A small suction fan runs in a spiral casing that is open at the top. Design what closes it and leads air in from the dust bin above. Datum: fan axis, z = 0 at the casing's rim.

- Casing, inside: radius 32 about (0, 2) at the right, radius 37 about (0, -3) at the left. The duct ends at y -43, from x -22 to 16. Walls are 1.4 mm.
- Bosses for 2.6 mm screws: (29, 24), (-32, 23), (-34, -27.5), (27, -22).
- Impeller: 56 mm across up to z 3.2, domed to z 7, hub to z 10.
- A slot in the right wall, 3.2 mm wide and down to z -8.6, passes two 1.1 mm wires. Close the rest of it.
- The bin's tower, bore 53.4 mm, stands at z 5.2 with about 1.1 N. Below z 6.6 its bore flares, to 55.4 mm at the foot. A foam ring, 49 mm inside, 55 mm outside and 3 mm high, seals it.
- Bin floor outside the tower: z 7.7.
- 200,000 a year, indoors.

Leakage over the impeller wastes suction, so the roof's underside sits at z 4.0, 0.8 mm above the blades' ring. The roof is 1.2 mm thick, which gives the tower its seat at z 5.2.

The inlet is a neck of 23.4 mm inner radius that rises to z 12, over the impeller's dome and hub. Seven curved spokes, 1.2 mm wide, run from a small centre disc across its top as a guard. Round the neck's foot a step 52.6 mm across centres the tower by its top edge, with 0.4 mm of play all round, and lifts the foam ring to z 6.7. The neck backs the foam while the tower's bore squeezes it from outside.

Four ears, 1.4 mm thick, take the screws. A tongue fills the wire slot down to 1.8 mm above its floor, which leaves room for the wires, and locates the cover across the slot. The screws do the rest, with 0.15 mm of play in their holes.

All this comes from one ABS injection moulding, parted at the rim, with no slides. Left solid, roof, step and neck would meet in a ring 2.9 mm wide and 2.7 mm high, over twice the 1.2 mm walls round it, which would sink and slow the cooling. So the inlet is counterbored from below, 50.2 mm across up to z 5.5, which leaves about 1.2 mm all round. The roof still covers the outer 2.9 mm of the impeller.

CAD program (build123d, mm):

```python
"""Volute cover. Closes the volute; a swirl grille guards the inlet.
Here z = 0 is the ground under the robot, so the casing's rim, the brief's z = 0, is at z = 16."""

import math
from build123d import *

WALL = 1.4
THIN = 1.2
DRAFT = 1  # degrees
RIB_DRAFT = 0.6  # degrees
BELLY = 6  # ground clearance
FLOOR = BELLY + WALL
BIG_BOSS = 5.6
BIG_CLEAR = 2.9
TONGUE_R, VOLUTE_FRONT, VOLUTE_SIDE_R, DUCT_ANGLE, DUCT_END, DUCT_RIGHT = 30, 34, 37, 25, -43, 16
VOLUTE_SEAM, VOLUTE_TOP, INLET_R, INLET_TOP = 16, 21.2, 23.4, 28
VOLUTE_SCREWS = ((29, 24), (-32, 23), (-34, -27.5), (27, -22))
LEAD_SLOT = 3.2
GASKET_Z = 22.7
TOWER_BORE_R = 26.7


def slope(degrees):
    return math.tan(math.radians(degrees))


def polar(radius, degrees):
    return radius * math.cos(math.radians(degrees)), radius * math.sin(math.radians(degrees))


def outline(*corners):
    """A flat sketch through corners (u, v), or (u, v, radius) where it is rounded."""
    with BuildSketch() as sketch:
        turn = sum(a[0] * b[1] - b[0] * a[1] for a, b in zip(corners, corners[1:] + corners[:1]))
        Polygon(*[c[:2] for c in (corners if turn > 0 else corners[::-1])], align=None)
        for u, v, radius in (c for c in corners if len(c) == 3):
            fillet(sketch.vertices().sort_by_distance((u, v, 0))[0], radius)
    return sketch.sketch


def oblong(x0, x1, y0, y1, radius=0):
    return outline(*[(x, y, radius) if radius else (x, y) for x, y in ((x0, y0), (x1, y0), (x1, y1), (x0, y1))])


def ear(at, toward, width):
    """A lug round a screw, which reaches 6 toward the wall that carries it."""
    root = Vector(at) + (Vector(toward) - Vector(at)).normalized() * 6
    with BuildSketch() as sketch:
        SlotCenterPoint((Vector(at) + root) / 2, at, width)
    return sketch.sketch


def Drafted(sketch, z0, z1, draft=DRAFT, mode=Mode.ADD):
    """A sketch at height z0, extruded to z1 and narrowing on the way by its draft."""
    solid = Solid.extrude_taper(sketch.face(), (0, 0, abs(z1 - z0)), draft)
    return BasePartObject((solid if z1 > z0 else solid.mirror(Plane.XY)).translate((0, 0, z0)), mode=mode)


def Round(d, z0, z1, draft=RIB_DRAFT, mode=Mode.ADD):
    """A boss or bore of diameter d at height z0, narrowing toward z1 by its draft."""
    plane, high = Plane((0, 0, z0), x_dir=(1, 0, 0), z_dir=(0, 0, z1 - z0)), abs(z1 - z0)
    return BasePartObject(Solid.make_cone(d / 2, d / 2 - high * slope(draft), high, plane) if draft else Solid.make_cylinder(d / 2, high, plane), mode=mode)


def volute_plan(grow=0, beyond=0):
    """The fan's spiral room and its duct, about the fan's axis."""
    right_r, right_y, left_y = (VOLUTE_FRONT + TONGUE_R) / 2, (VOLUTE_FRONT - TONGUE_R) / 2, VOLUTE_FRONT - VOLUTE_SIDE_R
    x, y = polar(VOLUTE_SIDE_R + grow, 180 + DUCT_ANGLE)
    end, lean = DUCT_END - beyond, DUCT_RIGHT / (-DUCT_END - TONGUE_R)
    cheek = lambda at: (-at - TONGUE_R) * lean + grow * math.hypot(1, lean)
    with BuildSketch() as sketch:
        with Locations((0, right_y)):
            Circle(right_r + grow)
        with BuildLine():
            CenterArc((0, left_y), VOLUTE_SIDE_R + grow, 90, 90 + DUCT_ANGLE)
            Polyline((x, y + left_y), (x + (y + left_y - end) * slope(DUCT_ANGLE), end), (cheek(end), end), (cheek(-TONGUE_R + 3), -TONGUE_R + 3), (0, VOLUTE_FRONT + grow))
        make_face()
        fillet(sketch.vertices().sort_by_distance((3 * grow, -TONGUE_R - grow, 0))[0], 1)
    return sketch.sketch


with BuildPart() as cover:
    Drafted(volute_plan(WALL - 0.1), VOLUTE_SEAM, VOLUTE_TOP)
    for at in VOLUTE_SCREWS:
        Drafted(ear(at, (0, 0), BIG_BOSS + 0.6), VOLUTE_SEAM, VOLUTE_SEAM + WALL)
    with Locations(VOLUTE_SCREWS):
        Round(BIG_CLEAR, VOLUTE_SEAM, VOLUTE_SEAM + WALL, 0, mode=Mode.SUBTRACT)
    Drafted(volute_plan(0, 1), VOLUTE_SEAM, VOLUTE_TOP - THIN, mode=Mode.SUBTRACT)
    Round(2 * (INLET_R + THIN), VOLUTE_TOP, INLET_TOP, DRAFT)
    Round(2 * TOWER_BORE_R - 0.8, VOLUTE_TOP, GASKET_Z, DRAFT)  # carries the gasket and centres the bin's tower
    Round(2 * INLET_R, VOLUTE_TOP - THIN, INLET_TOP - THIN, DRAFT, mode=Mode.SUBTRACT)
    Round(2 * TOWER_BORE_R - 0.8 - 2 * THIN, VOLUTE_TOP - THIN, GASKET_Z - THIN, DRAFT, mode=Mode.SUBTRACT)  # cores the step, against sinking
    with BuildSketch(Plane.XY.offset(INLET_TOP - THIN)):
        Circle(INLET_R - 0.5)
        Circle(4.5, mode=Mode.SUBTRACT)
        with BuildSketch(mode=Mode.PRIVATE) as spoke:
            SlotArc(Edge.make_three_point_arc((3.5, 0), (11.5, 4.5), polar(INLET_R + 0.5, 50)), THIN)
        with PolarLocations(0, 7):
            add(spoke.sketch, mode=Mode.SUBTRACT)
    extrude(amount=THIN, mode=Mode.SUBTRACT)
    # A tongue locates the cover across the slot, and shuts the slot above the motor's leads
    x = (VOLUTE_FRONT + TONGUE_R) / 2
    Drafted(oblong(x + 0.05, x + THIN - 0.05, -LEAD_SLOT / 2 + 0.1, LEAD_SLOT / 2 - 0.1), VOLUTE_SEAM, FLOOR + 1.8, RIB_DRAFT)

result = cover.part
```
